- Carries the moving end of a cable drag chain behind the tail of a sliding beam.
- Datum: the lower edge of the beam's end plate, at its rear face, on the chain's centreline.
- End plate: M8 threads 53 mm up, 25 mm each side; the plate is 80 mm high.
- Chain end: a box 76 mm wide and 60 mm long that hangs with its top face level with the datum. It has M6 threads in its top, 210 mm behind the end plate and 26 mm each side.
- A fixed wall runs alongside, 77 mm from the centreline. The gap must stay above 25 mm, so that fingers aren't trapped.
- Allow 100 N downward at the box, for chain and cables.
- The beam moves at 50 mm/s in a dry hall.
- 30 pieces a year.

An angle bracket meets all of this with one bend. I cut it by laser from 4 mm S235 and fold it with an inside radius of 4 mm.

The level leg is 240 mm long, so it covers the whole box, which hangs under it. The upright leg is 72 mm high and lies against the end plate. Both are 76 mm wide, like the box, and leave 39 mm to the wall, well over the 25 mm that fingers need.

The 100 N at 210 mm make 21 N·m. On a section 76 × 4 mm that is about 104 MPa, and the end sinks by some 4 mm, which a drag chain tolerates. Folded edges would stiffen it but aren't needed.

Two 9 mm holes take the M8 screws and two 6.6 mm holes the M6 screws, which leaves a little play for lining up the chain.

CAD program (build123d, mm):

```python
"""Chain arm. From the tail plate, which stands at x = 0."""

from build123d import *

HEAVY_T = 20
CORE_H = 80
CORE_Z = 365
TAIL = -3800
CORE_BOTTOM = CORE_Z - CORE_H / 2
CHAIN_X = -4000
CHAIN_Y = -218
CHAIN_W = 76
ARM_SCREWS, BOX_SCREWS = [(CHAIN_Y + y, 378) for y in (-25, 25)], [(-30, -26), (-30, 26)]
GUARD_T = 4


def moved(points, by):
    return [(x + by[0], y + by[1]) for x, y in points]


CLEAR = {3: 3.4, 4: 4.5, 5: 5.5, 6: 6.6, 8: 9, 10: 11, 12: 13.5, 16: 17.5, 20: 22}  # ISO 273 clearance holes
CUT, MIDDLE = Mode.SUBTRACT, [(0, 0)]


def bosses(d, z0, z1, places=MIDDLE, on=Plane.XY, mode=Mode.ADD):
    with Locations(*[on.location * Pos(x, y, (z0 + z1) / 2) for x, y in places]):
        Cylinder(d / 2, abs(z1 - z0), mode=mode)


def bores(d, z0, z1, places=MIDDLE, on=Plane.XY):
    bosses(d, z0, z1, places, on, CUT)


def folded(points, t, r, on):
    """The section of a bent sheet: t thick to the left of the line through the points, r inside each bend."""
    ways = [(Vector(b) - Vector(a)).normalized() for a, b in zip(points, points[1:])]
    lefts = [Vector(-w.Y, w.X) for w in ways]
    with BuildSketch(on) as section:
        with BuildLine():
            for offset in (0, t):
                here = Vector(points[0]) + lefts[0] * offset
                for corner, a, b in zip(points[1:], lefts, lefts[1:]):
                    to_centre = r + t if a.cross(b).Z > 0 else -r
                    centre = Vector(corner) + (a + b) * (to_centre / (1 + a.dot(b)))
                    arc = [centre + normal * (offset - to_centre) for normal in (a, (a + b).normalized(), b)]
                    Line(here, arc[0])
                    here = ThreePointArc(*arc) @ 1
                Line(here, Vector(points[-1]) + lefts[-1] * offset)
            for end in (0, -1):
                Line(points[end], Vector(points[end]) + lefts[end] * t)
        make_face()
    return section.sketch


ARM_L = TAIL - HEAVY_T - CHAIN_X + 60

with BuildPart() as arm:
    extrude(folded([(-ARM_L, 0), (0, 0), (0, CORE_H - 8)], GUARD_T, GUARD_T, Plane.XZ), CHAIN_W / 2, both=True)
    bores(CLEAR[6], 0, GUARD_T, moved(BOX_SCREWS, (60 - ARM_L, 0)))
    bores(CLEAR[8], -GUARD_T, 0, moved(ARM_SCREWS, (-CHAIN_Y, -CORE_BOTTOM)), Plane.YZ)

result = arm.part
```
